Three gripper jaws, 120° apart, are driven in and out together by this part as an air piston moves it 5.55 mm along its axis. Heights are in mm from the floor the jaws slide on, jaws closed. Each hardened jaw has a T-groove 6.9 wide and 2.72 thick with a 3.5 mouth towards the axis between lips 2.4 thick; it leans inward going up at 40° to the axis, and its middle crosses height 0 at radius 12.5. The part is fitted from above through slots 7.3 wide, over a chamber floor at -2 and under a cover at 11. Below, it runs in an 8 H7 guide with an O-ring, from -11 to -2, and seats at -19.25 in the piston's 8 H7 pilot, where an M4 screw enters it by 9. The piston pulls with 603 N and pushes with 643 N; 500 are needed a year.

Rod and lobes are one piece, since a joint between them would add its own error to the centring. I turn it from 16MnCr5 bar, mill the lobes by indexing, case harden it, and grind the rod and the hook faces.

Each lobe has a head 6.6 mm wide and 2.6 mm thick on a 2.6 mm web. The back of the head pushes the jaw out; its two wings pull it in. At 603 N each hook carries 603 / 3 / sin 40° = 313 N. The head is narrower than the 7.3 mm slots, so the wedge drops straight in, and 0.5 mm lead-ins help it find the grooves.

The lobes are 6.8 mm high. They clear the chamber floor by 0.3 mm when down and the cover by 0.35 mm when up. The rod is 7.99 mm h6, with a 20° cone at its end to spare the O-ring. Its thread starts 4 mm deep, which leaves more of the screw free to stretch and hold its preload.

The model, in build123d:

```python
"""Wedge. Three lobes on the piston rod; the origin is the rod's end."""

import math
from build123d import *

HOLE_BREAK = 0.2
JAW_ANGLES = (180, 300, 60)
SECTORS = len(JAW_ANGLES)
M4 = 4
M4_DRILL = 3.3
M4_CLEAR = 4.3
DRILL_POINT = 140
JAW_STROKE = 4.5
SLOT_Z = 26.5
FOOT_W = 12
WEDGE_ANGLE = 40  # to the axis
HOOK_R = 12.5  # where the middle of the head crosses the slot floor, jaws closed; the T-groove then opens fully on top of the foot
HEAD_T, HEAD_W, WEB_W, LIP_T = 2.6, 6.6, 2.6, 2.4
HOOK_PLAY = 0.12  # the T-groove is finished soft and may move 0.05 in hardening
LIP_GAP = 0.5
WEDGE_D, WEDGE_H, WEDGE_FILLET = 27, 6.8, 3.5
LOBE_LEAD = 0.5  # round the foot of each lobe, leads it into its T-groove
GUIDE_D, ROD_PLAY = 8, 0.01  # the ground h6 rod has 0.01 to 0.034 in the coated and honed H7 guide
ROD_D = GUIDE_D - ROD_PLAY
ROD_LEAD, LEAD_ANGLE = 1, 20  # eases the rod through its seal and into the piston
RELIEF_D, RELIEF_R = 7.5, 0.5
ROD_FREE, ROD_THREAD, ROD_DRILL_DEPTH = 4, 10.5, 12  # the thread starts deep, so the screw has 7 to stretch in
WELL_Z = 24.5
WELL_GAP = 0.3  # under the wedge, jaws closed
JAW_REACH = JAW_STROKE + HOOK_PLAY / math.cos(math.radians(WEDGE_ANGLE))  # the stroke under air, and the hook's backlash
PISTON_STROKE = JAW_REACH / math.tan(math.radians(WEDGE_ANGLE))
BOSS_Z = 15.5
DISH_Z = 4.7
PILOT_Z = 2
PISTON_Z = BOSS_Z - PISTON_STROKE - DISH_Z  # closed
ROD_Z = PISTON_Z + PILOT_Z
ROD_L = WELL_Z + WELL_GAP - ROD_Z


def polar(radius, angle, z=0):
    return (radius * math.cos(math.radians(angle)), radius * math.sin(math.radians(angle)), z)


def side_plane(radius, angle, z=0):
    """Faces outward at that radius and angle, with its y along the gripper's axis."""
    return Plane(origin=polar(radius, angle, z), x_dir=polar(1, angle + 90), z_dir=polar(1, angle))


def hook_plane(angle, floor_z):
    """Square to a lobe's slope: x runs across the lobe, y outward through its head, z up the slope."""
    lean = math.radians(WEDGE_ANGLE)
    return Plane(origin=polar(HOOK_R, angle, floor_z), x_dir=polar(1, angle - 90), z_dir=polar(-math.sin(lean), angle, math.cos(lean)))


def point_length(d):
    return d / 2 / math.tan(math.radians(DRILL_POINT / 2))


def blind_hole(drill, drill_depth, d=None, depth=0, mouth=0):
    """A drilled hole down from z = 0 with its point; d and depth give a thread or reamed part, mouth its chamfer."""
    d = d or drill
    outline = [(0, 0), (d / 2 + mouth, 0)] + [(d / 2, -mouth)] * bool(mouth)
    outline += [(d / 2, -depth), (drill / 2, -depth)] * bool(depth)
    outline += [(drill / 2, -drill_depth), (0, -drill_depth - point_length(drill))]
    with BuildPart() as hole:
        with BuildSketch(Plane.XZ):
            Polygon(*outline, align=None)
        revolve(axis=Axis.Z)
    return hole.part


rod_thread = blind_hole(M4_DRILL, ROD_DRILL_DEPTH, M4, ROD_THREAD)
screw_room = blind_hole(M4_CLEAR, ROD_FREE, mouth=HOLE_BREAK)
with BuildPart() as wedge:
    # rod, with a lead-in cone and a round relief for the grinding wheel
    with BuildSketch(Plane.XZ):
        Polygon((0, 0), (ROD_D / 2 - ROD_LEAD * math.tan(math.radians(LEAD_ANGLE)), 0), (ROD_D / 2, ROD_LEAD),
                (ROD_D / 2, ROD_L - RELIEF_R), (RELIEF_D / 2 + RELIEF_R, ROD_L - RELIEF_R), (RELIEF_D / 2 + RELIEF_R, ROD_L), (0, ROD_L), align=None)
        with Locations((RELIEF_D / 2 + RELIEF_R, ROD_L - RELIEF_R)):
            Circle(RELIEF_R, mode=Mode.SUBTRACT)
    revolve(axis=Axis.Z)
    # three-armed head
    with BuildSketch(Plane.XY.offset(ROD_L)) as star:
        with PolarLocations(0, SECTORS, JAW_ANGLES[0]):
            Rectangle(WEDGE_D, HEAD_W, align=(Align.MIN, Align.CENTER))
        fillet(star.vertices().sort_by_distance((0, 0, 0))[:SECTORS], WEDGE_FILLET)
        Circle(WEDGE_D / 2, mode=Mode.INTERSECT)
    extrude(amount=WEDGE_H)
    # lead-ins under the tip and the sides of each lobe
    with BuildSketch(Plane.XZ):
        with Locations((WEDGE_D / 2, ROD_L)):
            RegularPolygon(LOBE_LEAD, 4)
    revolve(axis=Axis.Z, mode=Mode.SUBTRACT)
    with BuildSketch(*[side_plane(HOOK_R - HEAD_T, angle, ROD_L) for angle in JAW_ANGLES]):
        with Locations(*[(way * HEAD_W / 2, 0) for way in (1, -1)]):
            RegularPolygon(LOBE_LEAD, 4)
    extrude(amount=WEDGE_D / 2, mode=Mode.SUBTRACT)
    # each lobe: its pushing back, and two grooves that leave the pulling wings
    for angle in JAW_ANGLES:
        with BuildSketch(hook_plane(angle, SLOT_Z - ROD_Z)):
            with Locations((0, HEAD_T / 2)):
                Rectangle(FOOT_W, FOOT_W, align=(Align.CENTER, Align.MIN))
            with Locations(*[(way * (WEB_W + HEAD_W) / 2, -HEAD_T / 2) for way in (1, -1)]):
                Rectangle(HEAD_W, LIP_T + LIP_GAP, align=(Align.CENTER, Align.MAX))
        extrude(amount=WEDGE_D / 2, both=True, mode=Mode.SUBTRACT)
    with Locations(Rot(180, 0, 0)):
        add(rod_thread, mode=Mode.SUBTRACT)
        add(screw_room, mode=Mode.SUBTRACT)

result = wedge.part
```
